The job is the toothed disc of a 69:1 reducer. Two sit side by side inside 70 fixed needles, 2.995 thick, whose seats lie on a 102 circle; each disc has 11 mm of their length. A 51 eccentric with 5 x 8 rollers swings the disc 0.5 off the axis, and each input turn must set it back by 1/69 turn. The second eccentric stands opposite, and we want one part number for both discs.

On its outer side lies a cross, 8 thick, which slides on rollers between two pairs of facing flats that the disc provides, 24 apart. A flange floor lies 8.2 from the disc's face, and a ring bored 93.4 surrounds this space. Four posts pass through without orbiting: kidneys 11.6 wide at radius 39.6, their end centres at 28 and 45 degrees in each quadrant.

Each disc carries up to 500 N m. No play is allowed in the mesh. 1,200 a year.

One turn back in 69 against 70 needles means 69 lobes. The number is odd, so the same disc turned over suits the opposite eccentric.

It is 100Cr6, since needles and rollers run on it: turned, milled on both sides, hardened, then ground on bore, guides and lobes. The quench moves the lobes by more than a mesh without play allows.

The flank runs parallel to the path of the needle seats. Tips are relieved by 0.005, so a needle leaves its load gently. Roots are cut 0.2 deeper for the wheel to run out.

The lobed part is 10.8 wide, 0.1 clear each side. The bore is 51 + 2 × 5 = 61. Windows 13.2 wide keep 0.3 from the posts at full swing, with walls of 2.5 to the bore and 2.6 to the lobe roots.

Pads stand 7.8 high, 0.4 short of the flange, with 0.6 chamfers to gather the cross's rollers. They reach radius 45.8, so at full swing they clear the ring by 0.4.

The part in build123d (millimetres):

```python
"""Trochoid disc. The lobes lie from z = 0 down, the pads stand up. Turned over, it is the other disc."""

import math
from build123d import *

LOBES = 69
NEEDLES = LOBES + 1
NEEDLE_CIRCLE = 102
NEEDLE_D = 3
THROW = 0.5  # of each eccentric
NEEDLE_CLASS = 0.005  # needles are sorted from 0 to 0.01 under size; the mesh has no play with the middle class, which is drawn
SEAT_D = NEEDLE_D  # the half round in which a needle turns
FLANK_OFFSET = NEEDLE_D - NEEDLE_CLASS - SEAT_D / 2  # from a seat's centre to the flank that presses the needle into it
TIP_RELIEF = 0.005  # fades out down the flank, so that a needle leaves its load gently
ROOT_FILLET, UNDERCUT = 1.25, 0.2  # of each root, for the wheel to run out
PLAY = 0.1  # end play of each face in the stack
EDGE = 0.5  # chamfer of rims and lead-ins
RIB_W = 22
CAM_D = 51
ROLLER_D = 4
CAM_ROLLER_D = 5
POST_R, POST_W, PIN_ANGLE, BOLT_ANGLE = 39.6, 11.6, 28, 45
PAD_H, PAD_CORNER = 7.8, 0.8
DISC_W = RIB_W / 2 - 2 * PLAY
DISC_BORE = CAM_D + 2 * CAM_ROLLER_D
WINDOW_W = POST_W + 2 * THROW + 0.6
REACH_R = 45.8  # of the arms and the disc's pads, inside the axial ring
DISC_PAD_ANGLE = 52
ARM_W = 16
GUIDE_W = ARM_W + 2 * ROLLER_D  # between two pads
GUIDE_LEAD = 0.6  # chamfer of each pad, which gathers in the rollers


def polar(radius, angle):
    return radius * math.cos(math.radians(angle)), radius * math.sin(math.radians(angle))


def spaced(count):
    return [360 * k / count for k in range(count)]


def section(corners):
    """Half a turned section, from (diameter, z) corners."""
    with BuildSketch() as half:
        Polygon(*[(d / 2, z) for d, z in corners], align=None)
    return Plane.XZ * half.sketch


def four_fold(quarter):
    """A sketch in the first quadrant, and its three mirror images."""
    with BuildSketch() as whole:
        add(quarter)
        mirror(about=Plane.XZ)
        mirror(about=Plane.YZ)
    return whole.sketch


def kidneys(width):
    """The four posts, or the windows round them."""
    with BuildSketch() as kidney:
        SlotArc(Edge.make_circle(POST_R, start_angle=PIN_ANGLE, end_angle=BOLT_ANGLE), width)
    return four_fold(kidney.sketch)


def disc_pads():
    """Their flats guide the cross along y."""
    with BuildSketch() as pad:
        Circle(REACH_R)
        Circle(POST_R - POST_W / 2, mode=Mode.SUBTRACT)
        split(bisect_by=Plane((GUIDE_W / 2, 0, 0), z_dir=(1, 0, 0)))
        split(bisect_by=Plane((0, 0, 0), z_dir=(*polar(1, DISC_PAD_ANGLE + 90), 0)))
        fillet(pad.vertices().group_by(Axis.X)[0], PAD_CORNER)
    return four_fold(pad.sketch)


def guide_lead():
    """What the lead-ins take off two pairs of pads whose flats run along x and whose tops lie at z = 0."""
    with BuildPart() as lead:
        with BuildSketch(Plane.YZ):
            Trapezoid(GUIDE_W + 2 * GUIDE_LEAD, GUIDE_LEAD, 45, rotation=180, align=(Align.CENTER, Align.MIN))
        extrude(amount=REACH_R, both=True)
    return lead.part


def lobe_normal(t):
    a = 2 * math.pi * t / LOBES
    return (Vector(math.cos(a), math.sin(a)) * NEEDLE_CIRCLE / 2 - Vector(math.cos(NEEDLES * a), math.sin(NEEDLES * a)) * THROW * NEEDLES).normalized()


def lobe_point(t):
    """A point of the disc's flank, parallel to the epitrochoid of the seats' centres. One lobe is t = 0 to 1, root to root."""
    a = 2 * math.pi * t / LOBES
    centre = Vector(math.cos(a), math.sin(a)) * NEEDLE_CIRCLE / 2 - Vector(math.cos(NEEDLES * a), math.sin(NEEDLES * a)) * THROW
    return centre - lobe_normal(t) * (FLANK_OFFSET + TIP_RELIEF * math.sin(math.pi * t) ** 8)


SHORTENING = 2 * THROW * NEEDLES / NEEDLE_CIRCLE
FLANK_T = math.acos((1 + NEEDLES * SHORTENING ** 2) / (SHORTENING * (NEEDLES + 1))) / math.tau  # where the flank is steepest, and turns from hollow to full
ROOT_R = lobe_point(0).length - UNDERCUT


def lobe_outline():
    """Each lobe is one smooth curve over its tip. Below their steepest points the flanks run on straight into the root, so that a needle meets no edge."""
    steepest, up = lobe_point(FLANK_T), lobe_normal(FLANK_T).rotate(Axis.Z, 90)
    centre = Vector(ROOT_R + ROOT_FILLET, 0) - steepest
    foot = steepest + up * (centre.dot(up) + math.sqrt(ROOT_FILLET ** 2 - centre.cross(up).length ** 2))
    other_foot = Vector(foot.X, -foot.Y)
    crown = [lobe_point(FLANK_T + (1 - 2 * FLANK_T) * k / 40) for k in range(41)]
    lobe = [Edge.make_three_point_arc(other_foot, (ROOT_R, 0), foot), Edge.make_line(foot, steepest),
            Edge.make_spline(crown, [up, lobe_normal(1 - FLANK_T).rotate(Axis.Z, 90)]), Edge.make_line(crown[-1], other_foot.rotate(Axis.Z, 360 / LOBES))]
    return Face(Wire([edge.rotate(Axis.Z, angle) for angle in spaced(LOBES) for edge in lobe]))


DISC_INSIDE = [(DISC_BORE + 2 * EDGE, -DISC_W), (DISC_BORE, EDGE - DISC_W), (DISC_BORE, -EDGE), (DISC_BORE + 2 * EDGE, 0)]

# The lobes are generated by a saucer wheel that rolls over them in steps of two degrees, instead of being form-ground, and the roots are cut free for it
lobes, pads, windows, lead = lobe_outline(), disc_pads(), kidneys(WINDOW_W), guide_lead()
with BuildPart() as disc:
    extrude(lobes, DISC_W, dir=(0, 0, -1))
    extrude(pads, PAD_H, dir=(0, 0, 1))
    with Locations(Location((0, 0, PAD_H), 90)):
        add(lead, mode=Mode.SUBTRACT)
    extrude(windows, DISC_W + 1, both=True, mode=Mode.SUBTRACT)
    revolve(section([(0, -DISC_W), *DISC_INSIDE, (0, 0)]), Axis.Z, mode=Mode.SUBTRACT)

result = disc.part
```
